Two small servo motors inside a robot's forearm drive gears in a greased room just ahead of them. One plate carries both motors and shuts that room.

From the forearm's axis:
- Motor centres: 30.5 mm to each side and 71.6 mm up. Each has a 60 mm square frame, a 50 mm pilot and four M5 screws on 70 mm. One stands on a spacer with the same pilot and screws.
- Forearm: a recess in its front face, 134.6 mm wide, from 31.7 to 114.3 mm up, 8.04 mm deep, with 20.3 mm corners. Behind it is an opening of 123 x 61.5 mm, from 41 mm up.
- Gear ends turn 2 mm ahead of the recess's mouth, and the gears' housing is screwed flat on to the forearm's front face, over the plate's sides and lower edge, so nothing may stand out.
- Gear centres depend on the plate's position.
- Motors go in with the plate, from the front. 300 a year.

The plate sits between motors and gears, so it has to place the pilots exactly and still be thin. I cut it from 7.94 mm S235, which ends 0.1 mm below the recess's mouth. That is too little for plate as rolled: it can come about 0.3 mm over size, and would then stand 0.2 mm out and hold the gears' housing off the forearm. So I have any plate over 8 mm faced to 7.94 mm on the gears' side before it is countersunk. The motors sit on the other side, so the facing doesn't move them. In steel that thickness gives the motors' M5 threads about 1.6 diameters, so the screws need no nuts in the grease room.

The outline is 134 x 82 mm. It overlaps the opening by at least 4 mm all round, which makes a continuous land for liquid sealant. Six countersunk M4, three above and three below, draw it on. Their heads stay under the surface and clear of the gears.

The two 50 mm pilot bores are machined after cutting, as laser edges are too rough to centre a gear. They leave 11 mm of plate between them. A 4 mm dowel hole fixes the position and a slot 60 mm away fixes the angle, so the gear centres come back after service.

The model, in CadQuery:

```python
"""Motor plate. The forearm's axis passes through the origin, y points up, and the gears' side lies on z = 0."""

import math
import cadquery as cq

SLOT_PLAY = 0.05
SLOT_TRAVEL = 0.8
CLEARANCE = {3: 3.4, 4: 4.5, 5: 5.5, 6: 6.6, 8: 9, 10: 11, 12: 13.5, 16: 17.5}

# An AC servo with brake and absolute encoder, on a standard square flange.
MOTOR_456 = {"pilot": 50, "circle": 70, "screw": 5}


def centres(a, b):
    return a[0] * (a[1] + b[1]) / 2


# module, teeth
PINION_5, WHEEL_5 = (1, 18), (1, 53)
WRIST_PINION, WRIST_WHEEL = (1, 28), (1, 44)  # of axis 6
SHAFT_5_Y = 28
SHAFT_6_Y = -24
SHAFT_Z = 107
MOTOR_5_Y = 30.5
MOTOR_5_Z = SHAFT_Z - math.sqrt(centres(PINION_5, WHEEL_5) ** 2 - (MOTOR_5_Y - SHAFT_5_Y) ** 2)
MOTOR_6_Z = SHAFT_Z - math.sqrt(centres(WRIST_PINION, WRIST_WHEEL) ** 2 - (MOTOR_5_Y + SHAFT_6_Y) ** 2)
MOTOR_PLATE_T = 7.94  # plate that comes over 8 is faced to this on the gears' side, before it is countersunk


def motor_holes(motor, x, y):
    a = motor["circle"] / 2 * math.cos(math.radians(45))
    return [(x + a, y + a), (x - a, y + a), (x - a, y - a), (x + a, y - a)]


def mirrored(points):
    """The same holes, as seen from the other side."""
    return [(x, -y) for x, y in points]


PLATE_HALF = 67
PLATE_LOW = 32
PLATE_HIGH = 114
PLATE_CORNER = 20
MOTOR_PLATE_SCREWS = [(y, 108.5) for y in (-46, 0, 46)] + [(y, 37) for y in (-42, 0, 42)]
MOTOR_PLATE_DOWELS = [(y, 109) for y in (-30, 30)]
PLATE_DOWEL = 4

WRIST_MOTORS = [(MOTOR_5_Y, MOTOR_5_Z), (-MOTOR_5_Y, MOTOR_6_Z)]

# blank
piece = (
    cq.Workplane("XY")
    .center(0, (PLATE_LOW + PLATE_HIGH) / 2)
    .rect(2 * PLATE_HALF, PLATE_HIGH - PLATE_LOW)
    .extrude(MOTOR_PLATE_T)
    .edges("|Z")
    .fillet(PLATE_CORNER)
)

# motor seats
piece = (
    piece.faces(">Z").workplane(origin=(0, 0, 0))
    .pushPoints(WRIST_MOTORS)
    .hole(MOTOR_456["pilot"])
    .faces(">Z").edges(cq.selectors.RadiusNthSelector(-1))
    .chamfer(0.5)
)

# motor threads and dowel hole
piece = (
    piece.faces(">Z").workplane(origin=(0, 0, 0))
    .pushPoints([p for at in WRIST_MOTORS for p in motor_holes(MOTOR_456, *at)])
    .hole(MOTOR_456["screw"])
    .faces(">Z").workplane(origin=(0, 0, 0))
    .pushPoints(MOTOR_PLATE_DOWELS[1:])
    .hole(PLATE_DOWEL)
)

# dowel slot
slot = (
    cq.Workplane("XY")
    .pushPoints(MOTOR_PLATE_DOWELS[:1])
    .rect(PLATE_DOWEL + SLOT_TRAVEL, PLATE_DOWEL + SLOT_PLAY)
    .extrude(MOTOR_PLATE_T)
    .edges("|Z")
    .fillet(0.42 * PLATE_DOWEL)
)
piece = piece.cut(slot)

# screw holes
result = (
    piece.faces("<Z").workplane(origin=(0, 0, 0))
    .pushPoints(mirrored(MOTOR_PLATE_SCREWS))
    .cskHole(CLEARANCE[4], 9.2, 90)
)
```
